- One of two crossed links that join the upper and lower knee plates of a worn, unpowered load-carrying frame.
- It turns on two parallel 10 mm journals, 53.0 mm apart. Each is 9.4 mm long, from the plate's face to a 15 mm retaining cap.
- On each journal runs a bought flanged bush: 12 mm outside, 9 mm long in all, and up to 0.25 mm longer. Its flange is 18 × 1 mm, lies against the plate, and has a small bend under it.
- Load: about 440 N along the link when the knee is almost straight, and twice that in a hard step. The leg's load runs in the knee plates' middle plane, 6.7 mm behind the face that the flange lies against, so the journals bend the link too.
- It swings at every stride, in mud, without grease.
- It serves either leg; 200 a year.

At 880 N this is a lightly loaded strut, so the bushes set its sizes. With a 1 mm flange and 0.2 mm of end play, a 9.4 mm journal leaves 8.2 mm for the link. The longest bush, 9.25 mm, still stays clear of the cap.

The eyes have a radius of 10 mm, which leaves 4 mm round each 12 mm seat for the press fit. A 1 mm chamfer on the flange's side of each eye clears the bend under it; without it the flange wouldn't seat.

Between the eyes, both edges are hollowed to a 70 mm radius, down to about 11 mm. That section sees 880 / (11 × 8.2) = 10 MPa from the thrust. The load also runs 6.7 + 1 + 4.1 = 11.8 mm beside the link's middle, and bends it with 880 × 11.8 = 10,400 N mm, which adds 10,400 / (11 × 8.2² / 6) = 84 MPa. Together that is 94 MPa, about a fifth of 7075-T6's yield strength.

It is milled from 7075-T6, with outline and both reamed eyes in one set-up, so their spacing doesn't depend on re-clamping. The outer face has a 0.8 mm chamfer. The link is the same end for end, and fits both legs.

The model, in build123d:

```python
"""Outer knee link."""

import math
from build123d import *

Y = Vector(0, 1, 0)
Z = Vector(0, 0, 1)
KNEE_BUSH = 12
KNEE_EYE_R = 10
KNEE_LINK_T, KNEE_SEAT_CHAMFER = 8.2, 1  # ISO 3547: the longest bush stays clear of the cap, and the chamfer clears the bend under its flange
UPPER_REAR = (-30, -47)
LOWER_FRONT = (1, -90)


def rounded(corners):
    """A polygon of (x, y) or (x, y, radius) corners."""
    points, ends, arcs = [Vector(c[:2]) for c in corners], [], []
    for k, corner in enumerate(corners):
        at, radius = points[k], corner[2] if len(corner) > 2 else 0
        back, ahead = (points[k - 1] - at).normalized(), (points[(k + 1) % len(points)] - at).normalized()
        half = math.radians(back.get_angle(ahead)) / 2
        ends.append([at + way * (radius / math.tan(half)) for way in (back, ahead)])
        if radius:
            crown = at + (back + ahead).normalized() * (radius / math.sin(half) - radius)
            arcs.append(Edge.make_three_point_arc(ends[k][0], crown, ends[k][1]))
    lines = [Edge.make_line(a[1], b[0]) for a, b in zip(ends, ends[1:] + ends[:1]) if (a[1] - b[0]).length > 1e-6]
    return Face(Wire(arcs + lines))


def around(circles):
    """The outline that runs anticlockwise round (x, y, radius) circles. A bare number between two is a hollow of that radius."""
    rims = list(circles)
    for k, hollow in enumerate(circles):
        if not isinstance(hollow, tuple):
            before, after = circles[k - 1], circles[(k + 1) % len(circles)]
            rims[k] = (*apex(after[:2], after[2] + hollow, before[:2], before[2] + hollow), -hollow)
    centres, normals, edges = [Vector(rim[:2]) for rim in rims], [], []
    for k, rim in enumerate(rims):
        n = (k + 1) % len(rims)
        span = centres[n] - centres[k]
        normals.append(span.normalized().rotate(Axis.Z, -math.degrees(math.acos(round((rim[2] - rims[n][2]) / span.length, 12)))))
        if rim[2] >= 0 and rims[n][2] >= 0:
            edges.append(Edge.make_line(centres[k] + normals[k] * rim[2], centres[n] + normals[k] * rims[n][2]))
    for k, (_, _, radius) in enumerate(rims):
        if radius:
            edges.append(Edge.make_tangent_arc(centres[k] + normals[k - 1] * radius, Z.cross(normals[k - 1]), centres[k] + normals[k] * radius))
    return Face(Wire(edges))


def along_y(sketch, y0, y1, mode=Mode.ADD):
    """Extrudes a sketch drawn in x and z."""
    extrude(Plane.XZ.offset(-y0) * sketch, y1 - y0, dir=Y, mode=mode)


def hole(at, way, d, depth, sink=0, point=False):
    """A hole from a point on a face inward, with a 90 degree countersink of that diameter. It may end in the drill's point."""
    mouth = [(sink / 2, 0), (d / 2, (sink - d) / 2)] if sink else [(d / 2, 0)]
    face = Plane(at, z_dir=way)
    revolve(face * (Plane.XZ * rounded([(0, 0), *mouth, (d / 2, depth), (0, depth + 0.3 * d * point)])), Axis(at, way), mode=Mode.SUBTRACT)


def knee_bush_seat(at, way):
    hole(at, way, KNEE_BUSH, KNEE_LINK_T, KNEE_BUSH + 2 * KNEE_SEAT_CHAMFER)


def turned_to(a, b):
    return math.degrees(math.atan2(b[1] - a[1], b[0] - a[0]))


def apex(a, to_a, b, to_b):
    """The point at these distances from a and b, to the left of the way from a to b."""
    span = math.dist(a, b)
    angle = math.radians(turned_to(a, b)) + math.acos((to_a**2 + span**2 - to_b**2) / (2 * to_a * span))
    return a[0] + to_a * math.cos(angle), a[1] + to_a * math.sin(angle)


OUTER_LINK = math.dist(UPPER_REAR, LOWER_FRONT)
length = OUTER_LINK

with BuildPart() as link:
    along_y(around([(0, 0, KNEE_EYE_R), 70, (length, 0, KNEE_EYE_R), 70]), 0, KNEE_LINK_T)
    chamfer(link.faces().sort_by(Axis.Y)[-1].edges(), 0.8)
    for x in (0, length):
        knee_bush_seat((x, 0, 0), Y)

result = link.part
```
